In a camera socket, three 4 mm balls hold the plug, and this part keeps them in or lets them out. Measured back from the socket's face, the balls' centres lie at 11 mm; they reach a 28 mm circle when locked and need 30.2 mm to let go. The part slides on a stainless sleeve of 28 mm outside diameter, in a 35.5 mm bore that is free from 4.6 to 31.1 mm. A 3 mm pin reaches in from the side to 16 mm from the axis. It swings through a half circle, from 16 mm behind the face when locked to 20 mm when released, and 2 mm sideways on the way. A snagged camera pulls with 165 N, which the plug's 45 degree groove turns into 55 N outward at each ball. The socket gets wet when it is open. 600 are needed a year.

This is a sleeve with two bores. The 28.1 mm bore covers the balls when locked. A 45 degree cone opens it to 30.4 mm, and 4 mm of travel brings that wide part over the balls, so they can move out. On the way back the cone presses them in again.

I turn it from phosphor bronze tube: bronze slides on stainless without seizing and bears water, and a tube already has most of the hole. The outside is 35 mm, which leaves 0.25 mm a side in the housing.

The pin works in a groove 3.1 mm wide and 1.8 mm deep. It runs all round, so the pin can move sideways and the ring needs no clocking. Under it 1.65 mm of wall remains. At 21.6 mm long, the ring guides well on the sleeve and still stops 0.5 mm short of the bore's floor when released. The balls' 55 N act on the full 3.45 mm wall.

The part in OpenSCAD (millimetres):

```openscad
// Lock ring.

$fn = 96;

SLEEVE_D = 28;
LOCK_BACK = 18;
LOCK_THROW = 2;

slot = LOCK_THROW - LOCK_BACK;
sleeve_od = 35;
bore = SLEEVE_D + 0.1;
bottom = -26.6;
chamfer = 0.4;

module sleeve() {
    rotate_extrude()
        polygon([
            [sleeve_od / 2, -5],
            [sleeve_od / 2, slot + 1.55],
            [31.4 / 2, slot + 1.55],
            [31.4 / 2, slot - 1.55],
            [sleeve_od / 2, slot - 1.55],
            [sleeve_od / 2, bottom + chamfer],
            [sleeve_od / 2 - chamfer, bottom],
            [bore / 2 + chamfer, bottom],
            [bore / 2, bottom + chamfer],
            [bore / 2, -10],
            [30.4 / 2, -8.85],
            [30.4 / 2, -5]
        ]);
}

sleeve();
```
